- Carries the toggle lever of a hookstick-operated disconnect switch. The lever swings through 50 degrees outside the upper of two frames and must not cock or touch the frame.
- Datum: the lever's outer face. The lever is 4.76 mm thick with an 8 mm bore and turns with this part.
- Two flanged bronze bushes, 8 mm bore and 8 mm long, occupy 6.6 to 14.6 mm and 145.7 to 153.7 mm from the datum. Their flanges face outward, 16 mm across.
- A 1.6 mm washer lies between the lever and the first bush. End play: under 1 mm in total.
- Loads: a spring presses up to 290 N on the lever, 13.5 mm outboard of the first bush's middle. A 100 N pull on the 110 mm handle adds 100 × 110 / 78 = 141 N, 8.2 mm outboard.
- Indoors, dry and dusty, up to 40 °C.
- 500 a year.

The lever overhangs its nearest bush, so the shaft runs on through the second one. The bushes' middles are 139 mm apart, so the spring's 290 × 13.5 = 3,900 Nmm tilt needs only 28 N at the far bush. One 8 mm bush alone would have to resist that tilt over its own length.

It is 7.938 mm round S355 bar, sawn, faced to 157 mm and grooved in the lathe. The bar's own surface runs in the 8 mm bores, so the diameter needs no turning. With both loads taken in the same direction, the bending stress is (290 × 13.5 + 141 × 8.2) / 49.1 = 103 MPa.

One end sits flush with the lever's outer face and is welded there, away from the running faces, before zinc plating. Near the other end, a groove 5 mm in diameter and 0.75 mm wide takes a retaining ring. It starts 154.04 mm from the welded end, which leaves 0.3 mm between ring and bush flange. The ring goes on last, so the shaft can be slid in from the lever's side.

The model, in OpenSCAD:

```openscad
// Lever shaft.

$fn = 96;

LINK = 2.28;
FRAME_X = 69.3;
FRAME_FACE = FRAME_X + LINK;
LEVER_X = 75.4;
LEVER_T = 4.76;
SHAFT_D = 7.938;
SHAFT_L = 157;
BEARING_FLANGE = 2;
RING_D = 5;
RING_W = 0.75;
LEVER_FACE = LEVER_X + LEVER_T;
SHAFT_GRIP = LEVER_FACE + FRAME_FACE + BEARING_FLANGE + 0.3;

module ring_groove(z) {
    translate([0, 0, z])
        linear_extrude(RING_W)
            difference() {
                circle(r = RING_D);
                circle(d = RING_D);
            }
}

difference() {
    cylinder(d = SHAFT_D, h = SHAFT_L);
    ring_groove(SHAFT_GRIP);
}
```
